Beside the central ridge of a microscope's metal base, the user's left hand rests for hours while focusing. This part is that rest. Sizes in mm: x from the lamp axis toward the user, y outward from the middle plane, z from the table.
- It sits on a deck curving through (x, z) = (−135, 50), (−30, 35.5) and (50, 15), level from there on.
- The base's outer wall, which it continues, runs at y 76.5 from x −130 to −55, then curves to y 57 at x 66. Walls across x −130 and x 66 close its ends, with corners of 11 mm radius. The ridge's flank is at y 35. All are measured at z 13 and lean inward 1.5°. The flank's top curves through (x, z) = (−135, 66), (−30, 53.5) and (75, 20.5).
- Two 2.9 mm tapping screws come up through the deck at (−100, 53) and (−15, 52); their tips reach z 55 and z 40.
- A focus knob, 47 across, hangs above x −98 with its underside at z 99. Fingers must get round it.
- A 20 W lamp warms the base. Daily wipe with 70% ethanol.
- 2,000 a year.

The hand should meet something cooler than the lamp-warmed metal. A hollow plastic shell does that, with air between skin and deck. I mould it in dark ABS, coloured through, so scratches show no other colour.

The skin is 2 mm thick. The shell is open below and toward the ridge, where the base closes it, so it leaves the mould upward without a slide. Its outside carries on the base's wall with the same 1.5° lean, and 0.2 mm is left free at the ridge.

At the knob the top lies about 15 mm above the deck, near z 61. That leaves 38 mm under the knob for fingers. The upper edges are rounded to 7 mm for the palm.

Two 5.8 mm posts stand on the deck over the screws. Because they touch the metal, tightening pulls on the post and does not bend the skin. Their pilot holes stop short of the top, so no screw shows.

CAD program (CadQuery, mm):

```python
"""Left shoulder. It lies at negative y: outward from the middle plane is -y here."""

import math
import cadquery as cq


def tan(degrees):
    return math.tan(math.radians(degrees))


RIM_Z = 13
BASE_TOP = 70
BASE_REAR, BASE_FRONT, BASE_W, BASE_NOSE_W, BASE_BEND_X = -130, 66, 153, 114, -55
BASE_DRAFT = 1.5
SHELL = 2
CREST = [(-135, 63.5), (-30, 51), (75, 18)]  # top line of the shoulders
DECK = [(-135, 50), (-30, 35.5), (50, 15)]  # the line on which they sit
TONGUE_W = 70
SHOULDER_POSTS = [(-100, 53, 42), (-15, 52, 27)]  # x, y, screw seat


def post(x, y, d, tip, root, draft=1):
    """A round boss or core pin, d across at its tip."""
    wide = d + 2 * abs(root - tip) * tan(draft)
    cone = cq.Solid.makeCone(
        d / 2, wide / 2, abs(root - tip), pnt=cq.Vector(x, y, tip), dir=cq.Vector(0, 0, root - tip)
    )
    return cq.Workplane(obj=cone)


def base_outline(z):
    """The base's outline as it is at RIM_Z, drawn at height z; its sides bend inward in an arc toward the nose."""
    run, drop = BASE_FRONT - BASE_BEND_X, (BASE_W - BASE_NOSE_W) / 2
    radius = (run**2 + drop**2) / (2 * drop)
    half_turn = math.atan2(drop, run)
    mid_x = BASE_BEND_X + radius * math.sin(half_turn)
    mid_y = BASE_W / 2 - radius * (1 - math.cos(half_turn))
    wire = (
        cq.Workplane("XY", origin=(0, 0, z))
        .moveTo(BASE_REAR, -BASE_W / 2)
        .lineTo(BASE_BEND_X, -BASE_W / 2)
        .threePointArc((mid_x, -mid_y), (BASE_FRONT, -BASE_NOSE_W / 2))
        .lineTo(BASE_FRONT, BASE_NOSE_W / 2)
        .threePointArc((mid_x, mid_y), (BASE_BEND_X, BASE_W / 2))
        .lineTo(BASE_REAR, BASE_W / 2)
        .close()
        .val()
    )
    return wire.fillet2D(11, [v for v in wire.Vertices() if abs(v.X - BASE_BEND_X) > 1])


def below(line, lift=0):
    """All that lies under a side line of the base."""
    start, middle, end = [(x, z + lift) for x, z in line]
    return (
        cq.Workplane("XZ")
        .moveTo(*start)
        .threePointArc(middle, end)
        .lineTo(140, end[1])
        .lineTo(140, -60)
        .lineTo(-200, -60)
        .lineTo(-200, start[1])
        .close()
        .extrude(140, both=True)
    )


def wings(inset, line, lift, edge):
    z = RIM_Z - 10
    return (
        cq.Workplane("XY", origin=(0, 0, z))
        .newObject([base_outline(z)])
        .toPending()
        .offset2D(10 * tan(BASE_DRAFT) - inset)
        .extrude(BASE_TOP, taper=BASE_DRAFT)
        .intersect(below(line, lift))
        .faces(">Z")
        .edges()
        .fillet(edge)
    )


def beside_tongue(side):
    """All that a shoulder leaves free toward the other side."""
    plane = cq.Plane(
        origin=(0, side * (TONGUE_W / 2 + 0.2), RIM_Z),
        xDir=(1, 0, 0),
        normal=(0, -side, -tan(BASE_DRAFT)),
    )
    return cq.Workplane(plane).rect(400, 400).extrude(200)


side = -1

shoulder = wings(0, CREST, 0, 7).cut(wings(SHELL, CREST, -SHELL, 7 - SHELL))
for x, y, z in SHOULDER_POSTS:
    shoulder = shoulder.union(post(x, side * y, 5.8, z, BASE_TOP, 0.5).intersect(below(CREST, -1)))
    shoulder = shoulder.cut(post(x, side * y, 2.1, z + 20, z, 0.5).intersect(below(CREST, -SHELL - 0.1)))

result = shoulder.cut(below(DECK)).cut(beside_tongue(side))
```
